Between the side plates of a small walking robot, 79.5 mm apart, a carrier is needed for the battery pack and the power switch, 30 a year. With the datum midway between the plates at the height of their M3 screws, which enter at y = ±6.5 mm, the top plate's underside is at z = 20.25, the rear cover's inner face at y = 26, and plugs on the controller reach up to z = -16. The pack is 46 x 21.5 x 21.5 mm, weighs 49 g and has its lead at the -x end; the switch is 6.9 mm wide, 12.7 mm high and 8 mm deep with solder tags behind, and its lever must meet a slot in the rear cover at x = -6.5, z = 13.7. Pupils work from outside and above, and the robot rocks with every step.

The carrier is a bridge from plate to plate, 79.5 mm long, with a 1.5 mm floor at z = -6.5. Its ends are 4.5 mm thick and hold two captive M3 nuts each, since nobody can reach behind them.

The pack stands in a pocket with 1.2 mm walls and 0.2 mm of play on each side. It rests on two ribs that bring its top to 0.2 mm under the top plate, so the plate keeps it down and no strap is needed. A 7 mm notch at the -x end lets the lead out.

The switch stands on a pedestal behind the pack, in a bay 7.1 mm wide with a gap for its tags. Rear cover and top plate close the bay, so the switch needs no screws and comes out upward.

It prints in PLA with the floor down. The nut slots' width stands upright, so the layers are 0.2 mm to hit the 5.4 mm neck that the nuts click past.

The part in FreeCAD (millimetres):

```python
"""Battery box. Lies between the side plates, under the top plate, and carries the switch behind the rear cover.
Here z = 0 is the underside of the floor, so the side screws, the brief's z = 0, are at z = 6.5; x and y are the brief's.
The sizes of servos and legs only give the height of the robot's body, TOP, which cancels out of this part."""

import math
import FreeCAD as App
import Part
from FreeCAD import Vector

PITCH = 13
WALL = 1.5
THIN = 1.2  # light walls, three beads
HOLE, MOUTH = 4, 4.4  # every hole of the grid widens at both faces
LEAD_IN = 0.3
DROP = 2.8  # centre to peak of a teardrop hole, which prints in an upright wall without sagging
PLATE_RADIUS = 6
PUSH = 0.2  # clearance of a part that is pushed in
HALF = PITCH / 2
INSET = HALF + WALL / 2  # outer face of an angle or box to its first hole
CLEARANCE = 3.4
FLATS = 5.5
NUT = 2.4
SINK, SLOT_WALL = 0.5, 0.9  # how far the slot is let into the wall; its floor and cheeks
SLOT_WIDTH, SLOT_HEIGHT, SLOT_END = FLATS + PUSH, NUT + PUSH, 3.2
NECK, NECK_END, SLOT_MOUTH = 5.4, 2.2, 3  # width of the neck; from the screw's axis to its end, and to where the floor stops
PAD = SLOT_HEIGHT + SLOT_WALL - SINK
EAR_THICK = 2.5
HORN_TOP = 16
BOX_DEPTH = 2 * PITCH + WALL
BOX_HEIGHT = PITCH + WALL
SKIN = 1  # floor and top of the robot's servo boxes; the floor of this box is WALL
SERVO_ROOM = BOX_HEIGHT - 2 * SKIN
EAR_LEVEL = BOX_DEPTH / 2 - WALL - EAR_THICK  # middle of a servo box to the underside of its servo's ears
PLINTH = 4.25  # floor to the seat of the ankle servo
BAR = 3  # width of the ribs under the pack, and of the gap for the switch's tags
BRACKET_REACH, BRACKET_LENGTH = 45, 56
BRACKET_TOP = HORN_TOP + BAR
BRACKET_FOOT = BRACKET_TOP - BRACKET_LENGTH
HIP_X = 2.5 * PITCH
ANKLE_Z = PLINTH + SERVO_ROOM / 2
HIP_Z = ANKLE_Z + BRACKET_REACH - BRACKET_FOOT - EAR_LEVEL  # middle of the hip boxes
TOP = HIP_Z + 5 * PITCH
SIDE = HIP_X + INSET
ROOF = TOP + WALL / 2
CELL, SLEEVE, PACK_LENGTH = 10.5, 0.25, 46  # IEC HR03
PACK = 2 * (CELL + SLEEVE)
BATTERY_Y, BATTERY_Z = 3 * PITCH, TOP - 2 * PITCH
BATTERY_WALL, LEAD_NOTCH = 20, 7
PACK_SEAT = ROOF - PUSH - PACK - BATTERY_Z  # the top plate keeps the pack down
REAR_Y = 5 * PITCH  # inner face of the rear cover
SWITCH_BODY = (6.9, 12.7, 8)
SWITCH_X, SWITCH_Y, SWITCH_Z = -HALF, REAR_Y - PUSH - SWITCH_BODY[2], ROOF - PUSH - SWITCH_BODY[1] / 2  # middle of its back
X, Y, Z = Vector(1, 0, 0), Vector(0, 1, 0), Vector(0, 0, 1)


def frame(at, out, along):
    """A place whose z points along out and whose x points along along."""
    return App.Placement(at, App.Rotation(along, out.cross(along), out, "ZXY"))


def row(count, pitch=PITCH):
    """Evenly spaced positions, centred on zero."""
    return [(k - (count - 1) / 2) * pitch for k in range(count)]


def block(length, width, height, x=0, y=0, z=0):
    """A box that stands on the middle of its underside."""
    return Part.makeBox(length, width, height, Vector(x - length / 2, y - width / 2, z))


def prism(points, z, height):
    """An upright prism on a polygon at height z."""
    corners = [Vector(x, y, z) for x, y in points]
    return Part.Face(Part.makePolygon(corners + corners[:1])).extrude(Vector(0, 0, height))


def hole_form(depth, teardrop):
    """The kit's hole, from z = 0 down through a wall; a teardrop's peak points along x."""
    r, flare = HOLE / 2, (MOUTH - HOLE) / 2
    form = Part.makeCylinder(r, depth - 2 * flare, Vector(0, 0, flare - depth))
    form = form.multiFuse([
        Part.makeCone(r + flare, r, flare, Vector(0, 0, -depth)),
        Part.makeCone(r, r + flare, flare, Vector(0, 0, -flare)),
    ])
    if teardrop:
        form = form.fuse(prism([(0, 0), (0.75 * r, -0.63 * r), (DROP, 0), (0.75 * r, 0.63 * r)], -depth, depth))
    return form.removeSplitter()


def slot_form():
    """The room for a captive nut on the wall z = 0: seat, neck, the well at +x that it is laid into, and the hole for the screw's tip."""
    half, slope, well_end = SLOT_WIDTH / 2, math.tan(math.radians(30)), PITCH - SLOT_MOUTH
    flank = lambda y: (SLOT_WIDTH - y) * slope  # the seat is a hexagon
    side = [(-SLOT_END, SLOT_WIDTH - SLOT_END / slope), (-flank(half), half), (flank(half), half), (flank(NECK / 2), NECK / 2), (NECK_END, NECK / 2), (SLOT_MOUTH, half)]
    form = prism([(x, -y) for x, y in side] + side[::-1], -SINK, SLOT_HEIGHT)
    form = form.fuse(block(well_end - SLOT_MOUTH, SLOT_WIDTH, SINK + PAD, x=(SLOT_MOUTH + well_end) / 2, z=-SINK))
    form = form.fuse(Part.makeCylinder(CLEARANCE / 2, PAD + SINK))
    return form.removeSplitter()


def kit_holes(shape, points, out, peak=None, depth=WALL):
    """Cuts kit holes into the face that looks along out; with a peak they are teardrops."""
    along = peak if peak is not None else X
    form = hole_form(depth, peak is not None)
    for p in points:
        shape = shape.cut(form.transformed(frame(Vector(*p), out, along).toMatrix()))
    return shape


def nut_pair(shape, middle, out, along):
    """Two slots a pitch apart, which share the well between them."""
    form = slot_form()
    for s in (-1, 1):
        place = frame(middle + along * (s * HALF), out, along * -s)
        shape = shape.cut(form.transformed(place.toMatrix()))
    return shape


length, width = PACK_LENGTH + 2 * PUSH, PACK + 2 * PUSH
bay, back, rear, ledge = SWITCH_BODY[0] + PUSH, SWITCH_Y - BATTERY_Y, REAR_Y - PUSH - BATTERY_Y, SWITCH_Z - SWITCH_BODY[1] / 2 - BATTERY_Z

box = block(2 * SIDE, 2 * PITCH, PITCH)
edges = [e for e in box.Edges if abs(e.CenterOfMass.z - PITCH) < 0.01 and abs(e.CenterOfMass.x) < 0.01]
box = box.makeFillet(PLATE_RADIUS, edges)
box = box.cut(block(2 * (SIDE - WALL - PAD), 2 * PITCH, PITCH, z=WALL))
box = box.fuse(block(length + 2 * THIN, width + 2 * THIN, BATTERY_WALL))
box = box.cut(block(length, width, BATTERY_WALL, z=PACK_SEAT)).removeSplitter()
edges = [
    e for e in box.Edges
    if abs(e.CenterOfMass.z - BATTERY_WALL) < 0.01
    and abs(e.CenterOfMass.x) < length / 2 + 0.01
    and abs(e.CenterOfMass.y) < width / 2 + 0.01
]
box = box.makeChamfer(LEAD_IN, edges)

# the pack lies on two ribs
room = block(length, width, PACK_SEAT, z=WALL)
for x in row(2, 2 * PITCH):
    room = room.cut(block(BAR, width, PACK_SEAT, x=x, z=WALL))
box = box.cut(room)
box = box.cut(block(2 * THIN, LEAD_NOTCH, BATTERY_WALL, x=-length / 2, z=PACK_SEAT + CELL / 2))

# a pedestal for the switch
left = SWITCH_X - bay / 2 - THIN
box = box.fuse(Part.makeBox(bay + 2 * THIN, rear - width / 2, ledge, Vector(left, width / 2, 0))).removeSplitter()

# its bay, with a gap for the tags; the rear cover and the top plate close it
height = SWITCH_BODY[1] - 1
walls = Part.makeBox(bay + 2 * THIN, rear - back + THIN, height, Vector(left, back - THIN, ledge))
walls = walls.cut(Part.makeBox(BAR, THIN, height, Vector(SWITCH_X - BAR / 2, back - THIN, ledge)))
walls = walls.cut(Part.makeBox(bay, rear, height, Vector(SWITCH_X - bay / 2, back, ledge)))
box = box.fuse(walls).removeSplitter()
edges = [
    e for e in box.Edges
    if abs(e.CenterOfMass.z - ledge - height) < 0.01
    and abs(abs(e.CenterOfMass.x - SWITCH_X) - bay / 2) < 0.01
]
box = box.makeChamfer(LEAD_IN, edges)

box = kit_holes(box, [(x, y, 0) for x in row(6) for y in row(2)], -Z)
for s in (-1, 1):
    box = nut_pair(box, Vector(s * (SIDE - WALL), 0, HALF), X * -s, Y)
    box = kit_holes(box, [(s * SIDE, y, HALF) for y in row(2)], X * s, peak=Z)

result = box.removeSplitter()
Part.show(result)
```
